The turning base of a pod crane's arm stands on a bearing's inner ring (top face z = 0, bore 80, ten M5 threads on a 97 mm circle) and rises through a 128 mm hole in a 15 mm deck; 24 a year. On the same axis it carries the arm's shoulder bearing at z = 47 (inner ring bore 35, eight M4 threads on 45 mm), and from below a gearbox with its 60 mm flange at z = 19, a 50 mm spigot and four M5 holes on 70 mm, whose 30 mm output hub passes up through it with an M4 set screw at z = 43 that stands 1 mm proud, while the arm's underside turns at z = 39. A belt (HTD, 5 mm pitch) at z = 20 to 35 turns it with 18 N m, 3.75 times slower than a 24-tooth pulley, the arm tips it with 100 N m, and clean air forbids wear dust.

Everything shares one axis, so I make it one piece, turned from 6061. The ratio asks for 90 teeth, 142 mm outside. They are milled from both faces on a rim from z = 18 to 37, 3 mm clear of the deck and 2 below the arm.

Below the rim a 118 mm body passes the deck's hole. An 82 mm pocket from underneath takes the gearbox up inside the bearing's bore, which keeps the arm low. Above, a 62 mm neck rises to the shoulder bearing, and a short 35 mm pilot centres it. A 34 mm bore clears the hub and its set screw, and narrows to 31 mm above the screw; a 4.5 mm cross hole lets in the screw and its key.

The M5 screws go in from above, their heads sunk 6 mm so that the arm passes over them. The shoulder's M4 screws are the more heavily loaded: 4 x 100 / (8 x 0.045) = 1.1 kN each, well below their preload. Hard anodising protects the teeth.

CAD program (CadQuery, mm):

```python
"""Turret. z = 0 is the top of its toothed rim, 37 above the top face of the bearing's inner ring that it stands on."""

import math
import cadquery as cq

COARSE = {3: 0.5, 4: 0.7, 5: 0.8, 6: 1, 8: 1.25, 10: 1.5, 12: 1.75}
CLEARANCE = {3: 3.4, 4: 4.5, 5: 5.5, 6: 6.6, 8: 9, 10: 11, 12: 13.5}
CAP_HEAD = {3: 5.5, 4: 7, 5: 8.5, 6: 10, 8: 13, 10: 16}
SET_SCREW_L = 8
PILOT, SLIP = 2, 0.02  # height of the pilot that centres the shoulder bearing; play of a close fit


def ring(d, count, start=0):
    turns = [math.radians(start + 360 * k / count) for k in range(count)]
    return [(d / 2 * math.cos(a), d / 2 * math.sin(a)) for a in turns]


def boss(d, z0, z1, at=((0, 0),)):
    return cq.Workplane("XY", origin=(0, 0, z0)).pushPoints(at).circle(d / 2).extrude(z1 - z0)


# planetary gearbox 60
GEARBOX_BOLTS, GEARBOX_M, GEARBOX_FLANGE = 70, 5, 6
GEARBOX_SPIGOT, GEARBOX_SPIGOT_H = 50, 7
GEARBOX_SHAFT = 16

# crossed roller bearings of the shoulder and the turret
CROSSED_35_BORE, CROSSED_35_WIDTH, CROSSED_35_SPLIT = 35, 15, 66
CROSSED_35_COUNT, CROSSED_35_INNER, CROSSED_35_M = 8, 45, 4
CROSSED_80_SPLIT = 123
CROSSED_80_COUNT, CROSSED_80_INNER, CROSSED_80_M = 10, 97, 5

HTD_5_PITCH, HTD_5_LAND = 5, 0.57  # HTD: the land lies inside the pitch line


def pitch_radius(pitch, teeth):
    return pitch * teeth / math.tau


def tooth_gap(pitch, land, teeth):
    """An HTD pulley's outside radius, how far the centre of a gap's round floor lies under it, and that floor's radius."""
    return pitch_radius(pitch, teeth) - land, 0.11 * pitch, 0.33 * pitch


def toothed(pitch, land, teeth, z0, z1):
    radius, sunk, r = tooth_gap(pitch, land, teeth)
    return (
        boss(2 * radius, z0, z1)
        .polarArray(radius, 0, 360, teeth)
        .slot2D(2 * sunk + 2 * r, 2 * r)
        .cutBlind(z1 - z0)
    )


UPPER_Z = 2
UPPER_FLOOR = 8
UPPER_TOP = UPPER_Z + UPPER_FLOOR
DECK_TOP = -22
DECK_T = 15
DECK_UNDER = DECK_TOP - DECK_T
TURN_TEETH = 90
TURRET_RIM = DECK_TOP + 3
REACH_DRIVE = -18
SUN_Z = UPPER_TOP + CROSSED_35_WIDTH
SHOULDER_HUB_D = 30

turret = (
    toothed(HTD_5_PITCH, HTD_5_LAND, TURN_TEETH, TURRET_RIM, 0)
    .union(boss(CROSSED_80_SPLIT - 5, DECK_UNDER, 0))
    .union(boss(CROSSED_35_SPLIT - 4, 0, UPPER_TOP))
    .union(boss(CROSSED_35_BORE - SLIP, 0, UPPER_TOP + PILOT))  # centres the shoulder's inner ring
    .cut(boss(82, REACH_DRIVE - 30, REACH_DRIVE))
    .cut(boss(GEARBOX_SPIGOT, REACH_DRIVE, REACH_DRIVE + GEARBOX_SPIGOT_H + 1))
    .cut(boss(34, DECK_UNDER, UPPER_TOP - 1.5))
    .cut(boss(SHOULDER_HUB_D + 1, DECK_UNDER, SUN_Z))
)

# cross hole: the hub's set screw goes in through arm and turret, between the shoulder bearing's screws
SHOULDER_SET = (
    cq.Workplane("YZ", origin=(-GEARBOX_SHAFT / 2 - SET_SCREW_L, 0, 6))
    .circle(CLEARANCE[4] / 2)
    .extrude(-20)
    .rotate((0, 0, 0), (0, 0, 1), 180 / CROSSED_35_COUNT)
)
turret = turret.cut(SHOULDER_SET)

# turret screws, heads sunk from above
TURRET_SCREWS = ring(CROSSED_80_INNER, CROSSED_80_COUNT)
turret = (
    turret
    .cut(boss(CLEARANCE[CROSSED_80_M], DECK_UNDER, -6, TURRET_SCREWS))
    .cut(boss(CAP_HEAD[CROSSED_80_M] + 1, -6, 0, TURRET_SCREWS))
)

# shoulder screws, heads sunk from below
SHOULDER_INNER_SCREWS = ring(CROSSED_35_INNER, CROSSED_35_COUNT)
turret = (
    turret
    .cut(boss(CLEARANCE[CROSSED_35_M], -4, UPPER_TOP, SHOULDER_INNER_SCREWS))
    .cut(boss(CAP_HEAD[CROSSED_35_M] + 1, -18, -4, SHOULDER_INNER_SCREWS))
)

# blind tapped holes for the gearbox, with the tap drill running on
GEARBOX_SCREWS = ring(GEARBOX_BOLTS, 4, 45)
pitch = COARSE[GEARBOX_M]
end = REACH_DRIVE - GEARBOX_FLANGE + 16 + 2 * pitch
turret = (
    turret
    .cut(boss(GEARBOX_M, REACH_DRIVE, end, GEARBOX_SCREWS))
    .cut(boss(GEARBOX_M - pitch, end, end + 3 * pitch, GEARBOX_SCREWS))
)

result = turret
```
